Gripper cables and air lines end at a small panel beside a robot's wrist. This part is that panel and its support. Datum: wrist pivot, x forward, y up, z sideways.

- Support: a ledge on the wrist casting, facing up at y −17, 100 mm along x about x 301 and from z 100 to 150. M8 threads at x 271 and 331, z 117.
- The forearm swings past behind the panel, out to z 132.
- Two air fittings need Ø20.4 holes at (186, 118) and (216, 118).
- A terminal block sits at (240, 235), with M4 screws 70 mm apart.
- A cover, 372 × 124 mm outside with 3 mm walls, is centred on (158, 205) and turned 8.5°. It is held at both ends, 20 mm above the panel.
- A hand may pull sideways with 300 N at the cover's middle.
- 200 a year.

Everything hangs on one ledge, well to the side of the cover, so the foot is critical, at its two 9 mm screw holes. They leave 78 mm of its 96 mm width. The pull of 300 N acts 222 mm above the ledge, and in 6 mm plate that gives 66,600 / 468 = 142 MPa. S355 takes it with room to spare, and bends cleanly at an inner radius of 12 mm.

The panel's back lies at z 137, 5 mm clear of the forearm. One laser-cut blank makes it all. The foot folds inward onto the ledge, and two tabs fold the other way, into the cover's ends, where they take its M4 screws. They stand under a millimetre inside the cover's walls, so it slips over them.

The upright widens from the foot to carry the air fittings below the cover, where their hoses stay in reach. The blank is too long for our tumbler, so its edges are brushed by hand.

CAD program (build123d, mm):

```python
"""Wrist bracket. x and y run from the wrist pivot; z = 0 is the panel's back, 137 out from the pivot's datum."""

from types import SimpleNamespace as Sizes
from build123d import *

def on(frame, pattern):
    return [frame * place for place in pattern]


FLIP = Rot(180, 0, 0)
UPRIGHT = Rot(-90, 0, 0)  # in a side view: z points up
CUT = Mode.SUBTRACT
CLEARANCE = {3: 3.4, 4: 4.5, 5: 5.5, 6: 6.6, 8: 9, 10: 11, 12: 13.5, 16: 17.5, 20: 22}
BRACKET_BEND = 2  # inner radius in thicknesses, as S355 plate needs
WRIST_LEDGE = Sizes(at=(301, -126), size=(100, 52), top=-17, screws=[Pos(-30, 9), Pos(30, 9)])  # in plan
BULKHEAD = Sizes(d=20, nut=24, reach=22, hose=12, places=[Pos(-20, 42), Pos(20, -8), Pos(120, 4)])
WRIST_BOX = Sizes(length=372, width=124, depth=125, wall=3, edge=14, at=Pos(158, 205) * Rot(0, 0, 8.5), back=137, thick=6, tab=(90, 20), screw_height=20, notch=(66, 16))
TOOL_TERMINALS = Sizes(size=(56, 36, 26), at=Pos(240, 235), screws=[Pos(-35, 0), Pos(35, 0)])
AIR_ELBOWS = [Pos(186, 118), Pos(216, 118)]


def prism(outline, z0, z1, edge=0, taper=0):
    """An outline drawn from z0 to z1, with the edge at z1 rounded."""
    with BuildPart() as block:
        extrude(outline, amount=abs(z1 - z0), dir=(0, 0, 1), taper=taper)
        if edge:
            fillet(block.faces().sort_by(Axis.Z)[-1].edges(), edge)
        if z1 < z0:
            mirror(about=Plane.XY, mode=Mode.REPLACE)
    return Pos(0, 0, z0) * block.part


def turned(*profile):
    """A body of revolution about z through (r, z), or (r, z, corner radius)."""
    with BuildPart() as body:
        with BuildSketch(Plane.XZ) as section:
            Polygon(*[point[:2] for point in profile], align=None)
            for r, z, radius in (point for point in profile if len(point) == 3):
                fillet(section.vertices().sort_by_distance((r, z, 0))[0], radius)
        revolve(axis=Axis.Z)
    return body.part


def rod(d, z0, z1, bore=0):
    return turned((bore / 2, z0), (d / 2, z0), (d / 2, z1), (bore / 2, z1))


def cut_at(places, tool):
    with Locations(*places):
        add(tool, mode=CUT)


WRIST_LEDGE_FACE = UPRIGHT * Pos(*WRIST_LEDGE.at, WRIST_LEDGE.top)


def pierced(outline, *holes):
    """An outline less round holes, each set given as (places, d)."""
    with BuildSketch() as blank:
        add(outline)
        for places, d in holes:
            with Locations(*places):
                Circle(d / 2, mode=CUT)
    return blank.sketch


def sheet(thick, base, flanges=(), taps=(), drilled=()):
    return Sizes(thick=thick, base=base, flanges=flanges, taps=taps, drilled=drilled)


def flange(at, width, outline, radius, angle=90):
    """at: the middle of the bend's start, with y away from the base; the outline starts at y = 0."""
    return Sizes(at=at, width=width, outline=outline, radius=radius, angle=angle)


def strip(width, length, r=0):
    with BuildSketch() as outline:
        Rectangle(width, length, align=(Align.CENTER, Align.MIN))
        if r:
            fillet(outline.vertices().group_by(Axis.Y)[-1], r)
    return outline.sketch


def cover_screws(inset):
    w = WRIST_BOX
    return [w.at * Pos(side * (w.length / 2 - inset), 0, w.screw_height) * Rot(0, 90 * side, 0) for side in (1, -1)]


def wrist_bracket_blank():
    """Drawn in the plane of its upright: the tabs fold toward the cover, and the foot away from it."""
    w, ledge, t = WRIST_BOX, WRIST_LEDGE, WRIST_BOX.thick
    radius, x, width, inset = BRACKET_BEND * t, ledge.at[0], ledge.size[0] - 4, w.wall + 0.8
    low, half = ledge.top + t + radius, w.length / 2 - inset - t - radius
    with BuildSketch() as upright:
        with Locations(w.at):
            RectangleRounded(2 * half, w.width, 5)
        Polygon((x - width / 2, low), (x + width / 2, low), (x + width / 2, 60), (x + 24, 200), (168, 200), (168, 66), (x - width / 2 - 20, 66), (x - width / 2, 46), align=None)
    foot_holes = on(Pos(0, t, -w.back) * WRIST_LEDGE_FACE, ledge.screws)
    foot = flange(Pos(x, low, t) * FLIP, width, strip(width, 24, 5), radius)
    tabs = [flange(w.at * Rot(0, 0, turn) * Pos(0, half), w.tab[0], strip(*w.tab, 4), radius) for turn in (90, -90)]
    taps = on(Pos(0, 0, t), on(TOOL_TERMINALS.at, TOOL_TERMINALS.screws) + cover_screws(inset))
    return sheet(t, pierced(upright.sketch, (AIR_ELBOWS, BULKHEAD.d + 0.4)), [foot, *tabs], [(taps, 4)], [(foot_holes, CLEARANCE[8])])


blank = wrist_bracket_blank()

with BuildPart() as part:
    extrude(blank.base, amount=blank.thick, dir=(0, 0, 1))
    for f in blank.flanges:
        hinge = Axis((0, 0, blank.thick + f.radius), (1, 0, 0))
        add(f.at * Solid.revolve(Plane.XZ * strip(f.width, blank.thick).face(), f.angle, hinge))
        add(f.at * prism(f.outline, 0, blank.thick).rotate(hinge, f.angle))
    for places, d in (*blank.taps, *blank.drilled):
        cut_at(places, rod(d, -blank.thick - 0.1, 0.1))

result = part.part
```
